Wavelength in our spectrophotometer is set by a worm that turns the grating's wheel. I need the worm with its shaft, 3,000 a year.

The wheel is brass, with 90 teeth of module 0.8, a 20° pressure angle and a 6 mm face. Its teeth are slanted for a right-hand worm. Its axis is 42 mm from the worm's. One motor turn must move it one tooth, and the wheel must never drive the worm back.

Lengths count from the point abreast of the wheel's axis. Two 8 x 16 x 5 mm ball bearings have their inner faces at 24 mm on either side. Their inner rings are 10.6 mm across outside, and the outer rings begin at 10.9 mm. At one end a coupling with an 8 mm bore, 10 mm deep, starts at 30.5 mm. The shaft is fitted endways through a 16 mm bearing seat.

If the drive runs onto a stop, thrust reaches about 70 N either way. A grating error of 0.1 mrad is 0.16 nm, and our steps are 0.2 nm at most.

Runout matters most here. If the thread ran 0.01 mm off centre, the flank would shift 0.01 x tan 20° = 0.0036 mm. At the wheel's 36 mm radius that is 0.1 mrad, or 0.16 nm. So thread and both journals are turned in one chucking, on a centre. Stainless 303 cuts freely and doesn't rust.

The pitch diameter follows from the spacing: 2 x (42 - 36) = 12 mm. A single start then has a slope of 0.8 / 12 = 0.067, or 3.8°, shallow enough to lock itself.

The thread is 13.6 mm across, so it passes the 16 mm seat. Its 16 mm length is just over six turns, which keeps the meshing teeth well away from its ends.

The 9.6 mm necks lie below the 10 mm thread root, so the tool runs out freely. They end as shoulders that take the thrust on the inner rings and miss the outer ones.

Each journal has a 5 mm seat for its bearing, turned to between 7.994 and 8.000 mm and drawn at 7.997 mm. The rest of the longer journal is 7.98 mm, so its bearing slides over it freely. It reaches 8.5 mm into the coupling.

The seats are this close because 7.98 mm there would leave 0.02 mm of slack. The worm could then set 0.01 mm off centre in its adhesive, which brings back the 0.16 nm. On these seats it sits at most 0.003 mm off, or 0.05 nm. Bearing bores run from 7.992 to 8.000 mm, so some need a light press, on the inner ring only. Adhesive fills what slack is left in the others.

The model, in CadQuery:

```python
"""Worm."""

from math import pi, radians, tan
import cadquery as cq

MODULE = 0.8
WORM_D = 12
LEAD = pi * MODULE
WORM_ENDS = (-39, 29)
WORM_SPAN = 48
WORM_THREAD = 16
WORM_NECK = 9.6
SPINDLE_D = 8
BEARING_T = 5
SEAT_D = 7.997  # turned to 7.994-8.000, so that the bearings centre the worm


def rod(d, z0, z1):
    return cq.Workplane("XY", origin=(0, 0, z0)).circle(d / 2).extrude(z1 - z0)


r, flank, start = WORM_D / 2, tan(radians(20)), -4.5 * LEAD
gap = [(r + h, start + side * (LEAD / 4 + h * flank)) for h, side in ((-1.25 * MODULE, -1), (1.1 * MODULE, -1), (1.1 * MODULE, 1), (-1.25 * MODULE, 1))]
helix = cq.Wire.makeHelix(LEAD, LEAD, r, center=cq.Vector(0, 0, start))
turn = cq.Workplane("XZ").polyline(gap).close().sweep(cq.Workplane(obj=helix), isFrenet=True)

worm = (
    rod(SPINDLE_D - 0.02, *WORM_ENDS)
    .faces("<Z").edges().chamfer(0.5)
    .union(rod(SEAT_D, -WORM_SPAN / 2 - BEARING_T, WORM_SPAN / 2 + BEARING_T))
    .union(rod(WORM_NECK, -WORM_SPAN / 2, WORM_SPAN / 2))
    .union(rod(WORM_D + 2 * MODULE, -WORM_THREAD / 2, WORM_THREAD / 2))
)
for k in range(9):
    worm = worm.cut(turn.translate((0, 0, k * LEAD)))

result = worm
```
